The housing of an indoor spotlight surrounds a bulb 63 mm across whose face sits 6 mm behind the mouth. Distances run back from the mouth: at 99 a swivel with an 8.3 mm root and a round foot of 10.5 is clamped through the wall against a washer inside, which reaches forward to 86.5 and must make electrical earth contact; at 130 a cover with a skirt of 64.48 and 11 long is pressed in flush, and that fit alone holds and earths it. The nut inside is tightened from the rear before the cover goes on. It may be 75 across and weigh 100 g, lamps go up to 40 W, and 100,000 are needed a year.

A plain tube open at both ends gives the spanner its way in, so I saw it from extruded 6063-T6, 66 outside with a 1 mm wall. It weighs 70 g. A 1.5 wall round the same bore would weigh 107, over the limit.

The 64 bore leaves 0.5 a side round the bulb, or 0.43 after powder coating. At the rear it is bored to 64.4 for 11.5 mm, held to JS8 because the cover depends on that fit; 0.8 of wall remains there.

The swivel's hole is 8.5, drilled through one side only. Powder insulates, so a plug keeps the rear 45 mm of the bore bare, which takes in both the washer and the cover's seat, and a mask keeps the spot under the foot bare. Both rims are chamfered 0.2 to take off the sharp edge.

The part in FreeCAD (millimetres):

```python
"""Can. z runs along its axis toward the mouth, from 0 at the swivel's hole: the mouth is at 99, the rear rim at -31."""

import FreeCAD as App
import Part
from FreeCAD import Vector

CAN_D, CAN_L, CAN_WALL, CAN_BACK, CAN_EDGE = 66, 130, 1, 31, 0.2
CAN_HOLE, SEAT_D, SEAT_L = 8.5, 64.4, 11.5

# Earthed through the washer inside: the rear 45 of the bore and the spot under the swivel's foot are bare metal
rear = Vector(0, 0, -CAN_BACK)
can = Part.makeCylinder(CAN_D / 2, CAN_L, rear)
can = can.cut(Part.makeCylinder(CAN_D / 2 - CAN_WALL, CAN_L, rear))
# Press seat for the rear cover
can = can.cut(Part.makeCylinder(SEAT_D / 2, SEAT_L, rear))
rims = [e for e in can.Edges
        if min(abs(e.CenterOfMass.z - z) for z in (-CAN_BACK, CAN_L - CAN_BACK)) < 1e-4]
can = can.makeChamfer(CAN_EDGE, rims)
can = can.cut(Part.makeCylinder(CAN_HOLE / 2, CAN_D, Vector(0, 0, 0), Vector(-1, 0, 0)))

result = can
Part.show(result)
```
